Two people carry a robot of up to 45 kg to its place, each by one handle, so a handle takes about 220 N. Design the grip itself. It stands on a flat plate 6.35 mm thick, fixed by two M4 countersunk screws that come up through the plate, 100 mm apart, and reach 5.6 mm above it. A hand in a cleanroom glove needs 80 mm between the legs and 18 mm under the grip. The handle is wiped with alcohol and is taken off once the robot stands. Two go with each robot: 400 a year.

One bent rod gives grip and legs without a weld. I use 8 mm stainless 304, which bends well and stays clean where paint is rubbed off.

The legs stand 100 mm apart, to match the screws, and leave 92 mm between them. The rod's middle is 24 mm above the plate, so fingers have 20. The bends have a 10 mm radius.

Taken as a bar free at both ends, the grip bends with 220 N × 100 mm / 4 = 5.5 N m. An 8 mm rod has 50 mm³, so that is 110 MPa, about half of 304's yield; the legs help further. Each end is tapped M4, 7 mm deep, which takes the screw's 5.6 and leaves 2 mm of wall.

The model, in build123d:

```python
"""Near handle."""

from build123d import *

PITCH = {2: 0.4, 2.5: 0.45, 3: 0.5, 4: 0.7, 5: 0.8, 6: 1}  # ISO 261 coarse threads


def grid(xs, ys):
    return [(x, y) for x in xs for y in ys]


def below(points, z):
    """Places on a face that looks down."""
    return [Location((x, y, z), (180, 0, 0)) for x, y in points]


HANDLE_L = 100
HANDLE_D = 8
HANDLE_H = 24
HANDLE_BEND = 10
DOWN = (Align.CENTER, Align.CENTER, Align.MAX)


def drilled(places, d, depth):
    with Locations(*places):
        Cylinder(d / 2, depth, align=DOWN, mode=Mode.SUBTRACT)


def tapped(places, m, depth):
    """A blind thread; the tap drill runs on under it."""
    drilled(places, m, depth)
    drilled(places, m - PITCH[m], depth + 2 * PITCH[m])


HANDLE_THREAD = 7

with BuildPart() as bar:
    with BuildLine(Plane.XZ):
        FilletPolyline((0, 0), (0, HANDLE_H), (HANDLE_L, HANDLE_H), (HANDLE_L, 0), radius=HANDLE_BEND)
    with BuildSketch():
        Circle(HANDLE_D / 2)
    sweep()
    tapped(below(grid((0, HANDLE_L), (0,)), 0), 4, HANDLE_THREAD)

result = bar.part
```
